A robot's cast lower arm has an opening in its hub, left by the casting core. Please design the lid.

Take the shoulder axis as origin, on the hub's outer face, y up. The lid's seat is sunk 4 mm. It is bounded by a circle of radius 169.5 mm about the origin and, on top, by an arc of radius 212.5 mm about (30, -180), with upper corners of 13.5 mm radius. Four M5 threads lie on a radius of 158 mm, at -150, -110, -70 and -30 degrees.

Nothing may stand proud of the hub, as a cylinder's rod swings close past it. The room behind is dry and its wiring has its own sealed conduit, so the lid only keeps out dirt and splashes. 300 a year.

This is a flat lid with no load, so it is laser-cut from 4 mm 5052 sheet, which fills the seat's depth exactly. Aluminium doesn't rust where paint is chipped, and adds little weight to a moving arm.

The outline follows the seat with a 1.5 mm gap all round: a radius of 168 mm below, 211 mm above, and 12 mm at the two corners. The gap takes up the arm's tolerance and the paint on both edges.

The four 5.5 mm holes are countersunk to 11.4 mm, so flat-headed M5 screws end level with the face and the rod has nothing to catch. The holes lie 10 mm inside the round edge, which leaves more than 4 mm of metal outside each countersink. There is no gasket, because the room behind needs none.

The model, in FreeCAD:

```python
"""Shoulder cover. z = 0 is its underside, on the seat's floor, 4 mm behind the hub's outer face; z points outward."""

import math
import FreeCAD as App
import Part
from FreeCAD import Vector

CLEARANCE = {3: 3.4, 4: 4.5, 5: 5.5, 6: 6.6, 8: 9, 10: 11, 12: 13.5, 16: 17.5}
ARCH_AT = (30, -180)
ARCH_R = (215, 250)
COVER_R, COVER_T = 168, 4


def polar(r, angle, centre=(0, 0)):
    return centre[0] + r * math.cos(math.radians(angle)), centre[1] + r * math.sin(math.radians(angle))


def countersunk(z, spots, size, depth):
    """What the tools sweep for through holes with 90 degree countersinks, their mouths at height z."""
    r, sink = CLEARANCE[size] / 2, (2.24 * size + 0.2) / 2
    tools = []
    for x, y in spots:
        tools.append(Part.makeCylinder(r, depth + 2, Vector(x, y, z - depth - 1)))
        # the cone runs on 1 mm above the mouth
        tools.append(Part.makeCone(r, sink + 1, sink - r + 1, Vector(x, y, z - (sink - r))))
    return tools


def cover_blank():
    disc = Part.makeCylinder(COVER_R, COVER_T)
    arch = Part.makeCylinder(ARCH_R[0] - 4, COVER_T, Vector(*ARCH_AT, 0))
    blank = disc.common(arch)
    corners = [e for e in blank.Edges if e.BoundBox.ZLength > COVER_T / 2]
    return blank.makeFillet(12, corners)


COVER_SPOTS = [polar(COVER_R - 10, a) for a in (-150, -110, -70, -30)]

cover = cover_blank()
for tool in countersunk(COVER_T, COVER_SPOTS, 5, COVER_T):
    cover = cover.cut(tool)

result = cover
Part.show(result)
```
